A steel drive tube, 25 mm outside and 17 mm inside, runs through a robot's forearm inside a larger tube with a 28 mm bore. Its end supports are 1,150 mm apart. The larger tube, also steel, is 35 mm outside and has its supports 1,040 mm apart. A 15 mm steel rod, 1,240 mm between its supports, runs inside the drive tube and is steadied by it at two places along its length. Both tubes turn at up to 3,000 rpm, either way and independently. The inner one must not whirl, so something has to steady it at two places, about 380 and 780 mm from the rear support. It rides on the inner tube, and the outer tube is slid over it at assembly. The gap is greased once, then closed for 15,000 h. Loads are small, since it touches only when the tube bows. We need 800 a year.

Alone, the inner tube would whirl at about 2,800 rpm: π/2 × 0.00756 × 5,170/1.15² = 46 turns a second. That is inside its working range. Steadied at two places, its longest span is about 400 mm, and on rigid steadies the critical speed would rise some eightfold. But these lean on the outer tube, so the rod and both tubes bow together. Alone, rod, inner tube and outer tube whirl at 20, 46 and 84 turns a second, and they weigh 1.4, 2.1 and 2.7 kg/m. Together that makes √((1.4 × 20² + 2.1 × 46² + 2.7 × 84²)/6.2) = 62 turns a second, or about 3,700 rpm. That is above the working range, but only by a quarter.

There is only 1.5 mm between the tubes, too little for a rolling bearing, so I use a plain ring of phosphor bronze, which tolerates rubbing on steel with little grease. It is 27.7 mm outside, with 0.3 mm of play in the outer tube. In straight running it floats, and it touches only when the shaft bows.

The bore is 25.08 mm, which leaves a thin film for adhesive. A press fit would strain a wall of 1.3 mm and would have to be pushed several hundred millimetres along the tube. At 20 mm long the bond has ample area. The ends are chamfered so that the outer tube slides over. It is turned and parted from bar.

The part in CadQuery (millimetres):

```python
"""Outer steady bush."""

import cadquery as cq

EDGE = 0.5
A4_TUBE = (35, 28)
A5_TUBE = (25, 17)
BOND = 0.08
STEADY_PLAY = 0.3

result = (
    cq.Workplane("XY")
    .circle((A4_TUBE[1] - STEADY_PLAY) / 2)
    .circle((A5_TUBE[0] + BOND) / 2)
    .extrude(20)
    .faces("|Z")
    .edges()
    .chamfer(EDGE)
)
```
